The pencil in our compass is held by a loop that draws it sideways into a vee groove in the leg. Please design that loop with its threaded stem.

Datum: the pencil's axis; the stem runs square to it, through the leg.
- Pencil: hexagonal, 7 mm across flats, up to 8.1 mm over its corners. One corner faces away from the leg. It must slide freely when slack.
- Leg: a recess for the loop, 4 mm wide along the pencil, with its floor 6.4 mm from the axis; then a 3.2 mm hole; back face at 8.7 mm.
- Thumb nut: M3, 4.2 mm thick, on the back face, pulling 100 N.
- Other leg: nothing may reach beyond 18 mm.

The pull must go through the pencil, never into the recess's floor. Used indoors; 30,000 a year.

The bore is 8.2 mm, just over the pencil's corners, so the pencil slides when the nut is slack. Outside, the eye is 10.8 mm across and 3.5 mm wide, which leaves a 1.3 mm wall.

Pulled across its diameter, that ring bends most at the pencil: 100 × 4.75 / π = 151 N·mm, or about 153 MPa. S355 yields at 355 MPa and needs no hardening. The bolt is blanked from strip, the stem is turned round and threaded, the eye is drilled, and the whole is blackened.

Clamped on the pencil, the eye's centre sits 0.3 mm toward the leg. Its rim is then 5.7 mm from the pencil's axis, 0.7 mm short of the recess's floor, so the pencil takes the whole pull.

The thread starts 7.3 mm from the eye's centre, before the leg's back face, and the stem ends at 16.2 mm. That leaves 3.6 mm beyond the nut for slackening. Fillets of 1.8 mm join stem and eye.

The part in OpenSCAD (millimetres):

```openscad
// Eye bolt. Along z from the centre of its eye, whose bore lies along x.

$fn = 96;

THREAD_D = 3;
END_CHAMFER = 0.3;
EYE_D = 10.8;
EYE_W = 3.5;
EYE_EDGE_R = 0.2;
STEM_L = 16.2;
EYE_BORE = 8.2;
STEM_BLANK = 3.6;
STEM_FILLET = 1.8;

eps = 0.01;

// The rounded edges across the eye's width, as [inset, height] points
edge = [
    for (side = [-1, 1], t = [0 : 7.5 : 90])
        let (a = side < 0 ? 90 - t : t)
        [EYE_EDGE_R * (1 - cos(a)),
         side * (EYE_W / 2 - EYE_EDGE_R + EYE_EDGE_R * sin(a))]
];

// The disc of the eye, with rounded edges
module eye_disc() {
    rotate_extrude()
        polygon(concat(
            [[0, -EYE_W / 2]],
            [for (p = edge) [EYE_D / 2 - p[0], p[1]]],
            [[0, EYE_W / 2]]
        ));
}

// Cuts the fillet beside the stem and rounds its edges
module fillet_cutter() {
    flare_r = STEM_FILLET + EYE_EDGE_R;
    h = EYE_W / 2 + eps;
    rotate_extrude()
        polygon(concat(
            [[0, -h], [flare_r, -h]],
            [for (p = edge) [STEM_FILLET + p[0], p[1]]],
            [[flare_r, h], [0, h]]
        ));
}

// The eye and the root of its stem, which points along y
module eye() {
    r = EYE_D / 2;
    // centre of the fillet between the eye and the side of the stem blank
    cx = STEM_BLANK / 2 + STEM_FILLET;
    cy = sqrt(pow(r + STEM_FILLET, 2) - pow(cx, 2));
    // the root's sides run from the centre of the eye towards the fillet centres
    root_x = r * cx / cy;

    eye_disc();
    difference() {
        linear_extrude(height = EYE_W, center = true)
            polygon([[0, 0], [root_x, r], [-root_x, r]]);
        for (side = [-1, 1])
            translate([side * cx, cy, 0])
                fillet_cutter();
    }
}

// At the thread's outside diameter, along z, with a chamfered tip
module stem(start, length) {
    r = THREAD_D / 2;
    rotate_extrude()
        polygon([
            [0, start],
            [r, start],
            [r, length - END_CHAMFER],
            [r - END_CHAMFER, length],
            [0, length]
        ]);
}

module bore() {
    cylinder(d = EYE_BORE, h = 2 * EYE_W, center = true);
}

union() {
    rotate([90, 0, 90])
        difference() {
            eye();
            bore();
        }
    stem(EYE_D / 2 - eps, STEM_L);
}
```
